- The left side member of a conveyor's level stretch, seen toward its drive end.
- Datum: the line where the level stretch meets one that climbs at 15°; distances run along the rail, heights from the roller axes.
- The climbing side member is 30 mm high, centred on the same axes, and must not touch.
- A joining plate lies on the inner face, fixed at 40 and 62 mm.
- Cross bars meet the inner face at 100 and 265 mm.
- Two legs, 30 mm square, stand underneath at 135 and 235 mm, their tops 15 mm below the axes.
- The drive roller's block has its back face at 326 to 347 mm. A screw in this rail pushes it to tension the belt, with about 300 N, and the block is clamped under the rail.
- Screw heads must stay below the rail's top. 60 a year.

The plate and the roller's block both need fixing points that can shift a little, so slotted 30 mm profile suits better than solid bar. It is sawn to 314 mm and drilled.

The rail starts 3 mm from the datum, and the climbing member 2 mm. With that member at 15°, the upper corners close in by 15 × tan 7.5° = 1.97 mm each. If this rail started at 2 mm too, they would clear by only 0.05 mm, which is less than a saw holds, so they might touch. At 3 mm they clear by about 1 mm.

Two M6 holes cross it for the bars, and two M8 holes go down into the legs. All are counterbored 9 mm to the slot's floor, which hides the heads and puts the load on the solid core.

The far end's core is tapped M8, 32 mm deep, for the tensioning screw. A 35 mm screw still has 10 mm in the thread when the block is furthest out. The thread ends about 17 mm short of the nearest cross hole. The slots stay free for the plate's nuts inside and the block's nuts below.

The model, in CadQuery:

```python
"""Left flat rail. z runs along it from its near end, 3 mm past the brief's datum, which is called the knee below; +x is the outer face and +y is up."""

import cadquery as cq

SIZE, LIP, FLOOR, ROOM = 30, 2.2, 9, 16.5
SLOT_W, PROFILE_R = 8.2, 2
RETURN_TAIL = 390
KNEE_Y = 25
BLOCK_BACK = 35
TAIL_GAP = 13
JACK_TAP = 32
FLAT_BARS = (100, 265)
FLAT_LEGS = (135, 235)  # from the knee
TAP_DRILL = {8: 6.8}
CLEARANCE = {6: 6.6, 8: 9}
COUNTERBORE = {6: 11, 8: 14}


def slot_points():
    """One T-slot in the face at +x."""
    face, lip, floor = (SIZE / 2 - depth for depth in (0, LIP, FLOOR))
    root = floor - 1.5
    side = [(face, SLOT_W / 2), (lip, SLOT_W / 2), (lip, ROOM / 2), (floor + ROOM / 2 - root, ROOM / 2), (floor, root)]
    return [(x, -y) for x, y in side] + side[::-1]


def profile_bar(length):
    bar = cq.Workplane("XY").rect(SIZE, SIZE).extrude(length).edges("|Z").fillet(PROFILE_R)
    slot = cq.Workplane("XY").polyline(slot_points()).close().extrude(length)
    for angle in (0, 90, 180, 270):
        bar = bar.cut(slot.rotate((0, 0, 0), (0, 0, 1), angle))
    core = cq.Workplane("XY").circle(TAP_DRILL[8] / 2).extrude(length)
    return bar.cut(core)


def through_profile(bar, plane, points, m):
    """Screws' ways across a profile; their heads sink to the floor of the slot."""
    return (
        bar.copyWorkplane(cq.Workplane(plane).workplane(offset=SIZE / 2))
        .pushPoints(points)
        .cboreHole(CLEARANCE[m], COUNTERBORE[m], FLOOR, SIZE)
    )


KNEE_GAP = 3  # keeps the upper corner about 1 mm off the climbing rail's, which starts 2 mm from the knee
FLAT_L = RETURN_TAIL - KNEE_Y
FLAT_RAIL_L = FLAT_L - TAIL_GAP - BLOCK_BACK - KNEE_GAP

bar = profile_bar(FLAT_RAIL_L)
bar = through_profile(bar, "YZ", [(0, y - KNEE_GAP) for y in FLAT_BARS], 6)
bar = through_profile(bar, "ZX", [(y - KNEE_GAP, 0) for y in FLAT_LEGS], 8)

# jack thread
bar = bar.cut(cq.Workplane("XY", origin=(0, 0, FLAT_RAIL_L)).circle(8 / 2).extrude(-JACK_TAP))

result = bar
```
